When a robot's locker door is pushed past its stop, a stay bar pulls on a bracket screwed to the door's inner pan. The pan is only 1.5 mm aluminium. This part sits behind it, inside the hollow door, and takes the bracket's screws.

Datum: midway between the screws, on the pan's hidden face.

- Two M4 × 10 screws, 28 mm apart on a level line. They pass through 3 mm of bracket and the pan first.
- The pull is 523 N and acts 16 mm above the screws: 400 N square off the pan, the rest along it.
- The pan's top flange is 43 mm above the datum, with a small bend radius in the corner.
- The hollow is 14 mm deep. It can't be reached once the door is closed up.
- 600 a year.

Two jobs: give the screws a thread that never has to be reached again, and keep 400 N from bulging a thin pan.

A flat plate of 5 mm aluminium 6061-T6 does both. After 3 mm of bracket and 1.5 of pan, an M4 × 10 screw has 5.5 mm left, so it uses the plate's whole thickness. The plate is cut by laser and tapped, and is bonded to the pan before the door is closed, so it can't turn or drop.

It measures 100 × 52 mm, far more than the screws need, because the area spreads the pull over the pan. It isn't centred on the screws. The pull acts above them and tips the bracket, so the plate reaches 39 mm up and only 13 mm down. Its upper edge ends about 4 mm under the pan's flange, clear of the bend, and the load runs into that stiff corner instead of the middle of the sheet.

The corners are rounded by 4 mm.

CAD program (OpenSCAD, mm):

```openscad
// Stay backing. Bonded inside the pan, close under its flange, to which it leads the stay's pull

$fn = 96;

BOTH = [-1, 1];
PLATE_T = 5;
STAY_SCREW = [14, 161];
STAY_BACKING = [100, 52];
CORNER_R = 4;
HOLE_D = 4;

module rounded_rectangle(size, r) {
    offset(r = r)
        square([size[0] - 2 * r, size[1] - 2 * r], center = true);
}

module circles(points, d) {
    for (p = points)
        translate(p)
            circle(d = d);
}

linear_extrude(height = PLATE_T)
    difference() {
        translate([0, STAY_BACKING[1] / 4])
            rounded_rectangle(STAY_BACKING, CORNER_R);
        circles([for (i = BOTH) [i * STAY_SCREW[0], 0]], HOLE_D);
    }
```
